Inside the round cover of a robot's base, a corrugated conduit, 58 mm across, rolls back and forth in a loop, thousands of times a day. Its upper leg runs at radius 383 and sags, so it needs something to lie on and slide over. Allow 50 N. The support sits on the base's neck, on a ledge between radius 307 and 342 that spans 64° each side of its middle; the loop's bend never comes into that span. The ledge takes M8 screws at radius 322. Measured up from the ledge, a turning conduit clamp passes at 11 between radius 346 and 420, and a stop pin at 15 between 288 and 348. The cover's inside begins at radius 427. Dust and some hose water get in, and nobody will grease it. 400 a year, please.

Acetal slides well against a plastic conduit without grease, which rules out bare steel here. It comes as flat sheet, and 400 a year doesn't pay for a mould, so a cutter routes the outline.

The shelf is a curved strip from radius 308 to 426 with round ends, 52° each side to their centres. It lies on the ledge with its inner part and reaches out under the conduit. The clamp overhead decides the thickness: 8 mm leaves 3 mm under it. That's enough, since 50 N at the outer edge, shared by 200 mm of arc, bends it with only about 2 MPa.

A 4 mm bevel runs round the whole top edge, so the conduit rides up on it instead of catching. Five holes for M8 lie at radius 322, close to the inner edge. There low button heads stay clear of both the conduit and the stop pin.

The model, in build123d:

```python
"""Glide shelf."""

import math
from collections import namedtuple
from types import SimpleNamespace as Sizes
from build123d import *

def polar(r, angle, centre=(0, 0)):
    return (centre[0] + r * math.cos(math.radians(angle)), centre[1] + r * math.sin(math.radians(angle)))


LEAD_IN = 1
PITCH = {3: 0.5, 4: 0.7, 5: 0.8, 6: 1, 8: 1.25, 10: 1.5, 12: 1.75, 16: 2, 20: 2.5, 24: 3}
CLEAR = {3: 3.4, 4: 4.5, 5: 5.5, 6: 6.6, 8: 9, 10: 11, 12: 13.5, 16: 17.5, 20: 22}
NOTCH_D = 8
SHELF = Sizes(r=367, wide=118, half=52, angle=143, thick=8, bevel=4, seat=484)  # carries the loop's upper leg where its bend never comes
SHELF_SCREWS = [polar(322, a) for a in range(-48, 49, 24)]
Flat = namedtuple("Flat", "name size top floor spots corner", defaults=(10,))
Holes = namedtuple("Holes", "name d top deep spots kind pitch", defaults=("drilled", None))  # drilled, blind, pointed, flat, bored, reamed, reamed blind, notch, tapped, tapped through
ABOVE = Plane.XY


def pitch_of(holes):
    return holes.pitch or PITCH[holes.d]


def cut_features(side, features):
    """Cuts the seats, flats and holes of one side into the part that is being built."""
    tools = []
    for f in features:
        if isinstance(f, Holes):
            steps = [(f.d / 2, 0), (f.d / 2, -f.deep)]
            if f.kind == "tapped":
                core = (f.d - pitch_of(f)) / 2
                steps += [(core, -f.deep), (core, -f.deep - 3 * pitch_of(f))]
            if f.kind == "bored":
                steps[:1] = [(f.d / 2 + LEAD_IN, 0), (f.d / 2, -LEAD_IN)]
            if f.kind == "notch":
                steps[:1] = [(NOTCH_D / 2 + 0.5, 0.5), (f.d / 2, (f.d - NOTCH_D) / 2)]
            tool, z = turned([(0, steps[0][1]), *steps, (0, steps[-1][1] - 0.3 * f.d * (f.kind == "pointed"))]), f.top
        elif isinstance(f, Flat):
            tool, z = pad(*f.size, f.corner, 0, f.top - f.floor, 0), f.floor
        elif f.long:
            tool, z = oblong(f.long, f.d, f.top - f.floor, f.angle), f.floor
        else:
            mouth = [(f.d / 2, f.top - LEAD_IN), (f.d / 2 + LEAD_IN, f.top)] if f.fit else [(f.d / 2, f.top)]
            tool, z = turned([(f.island / 2, f.floor), (f.d / 2, f.floor), *mouth, (f.island / 2, f.top)]), 0
        tools += [side.location * Pos(x, y, z) * tool.solid() for x, y in f.spots]
    add(tools, mode=Mode.SUBTRACT)


def outline(points, plane=Plane.XY):
    """A sketch through (x, y) or (x, y, corner radius)."""
    with BuildSketch() as sketch:
        with BuildLine():
            Polyline(*[p[:2] for p in points], close=True)
        make_face()
        for p in points:
            if len(p) > 2 and p[2]:
                fillet(sketch.vertices().sort_by_distance((*p[:2], 0))[0], p[2])
    face = sketch.face()
    return plane * (face if face.normal_at().Z > 0 else -face)


def turned(profile):
    """A body of revolution about z through (radius, z) or (radius, z, corner radius)."""
    with BuildPart() as part:
        revolve(outline(profile, Plane.XZ), Axis.Z)
    return part.part


def pad(long, wide, corner, root, face, draft=3):
    """A drafted pad with round corners, of this size at its face."""
    wider = abs(face - root) * math.tan(math.radians(draft))
    with BuildPart() as part:
        with BuildSketch(Plane.XY.offset(root)):
            RectangleRounded(long + 2 * wider, wide + 2 * wider, corner + wider)
        if draft:
            with BuildSketch(Plane.XY.offset(face)):
                RectangleRounded(long, wide, corner)
            loft(ruled=True)
        else:
            extrude(amount=face - root)
    return part.part


def oblong(long, wide, high, angle=0, taper=0):
    with BuildPart() as part:
        with BuildSketch():
            SlotOverall(long, wide, rotation=angle)
        extrude(amount=high, taper=taper)
    return part.part


def arc_slot(radius, wide, half, z0, z1, angle=0):
    """A curved slot with round ends whose centres lie half degrees to each side of angle."""
    with BuildPart() as part:
        with BuildSketch(Plane.XY.offset(z0)):
            with BuildLine():
                for r in (radius - wide / 2, radius + wide / 2):
                    ThreePointArc(polar(r, angle - half), polar(r, angle), polar(r, angle + half))
                for way in (1, -1):
                    end = angle + way * half
                    ThreePointArc(polar(radius - wide / 2, end), polar(wide / 2, end + way * 90, polar(radius, end)), polar(radius + wide / 2, end))
            make_face()
        extrude(amount=z1 - z0)
    return part.part


SHELF_JIG = [(ABOVE, [Holes("shelf screws", CLEAR[8], SHELF.thick, SHELF.thick, SHELF_SCREWS)])]

s = SHELF
with BuildPart() as shelf:
    add(arc_slot(s.r, s.wide, s.half, 0, s.thick))
    chamfer(shelf.edges().group_by(Axis.Z)[-1], s.bevel)
    cut_features(*SHELF_JIG[0])

result = shelf.part
```
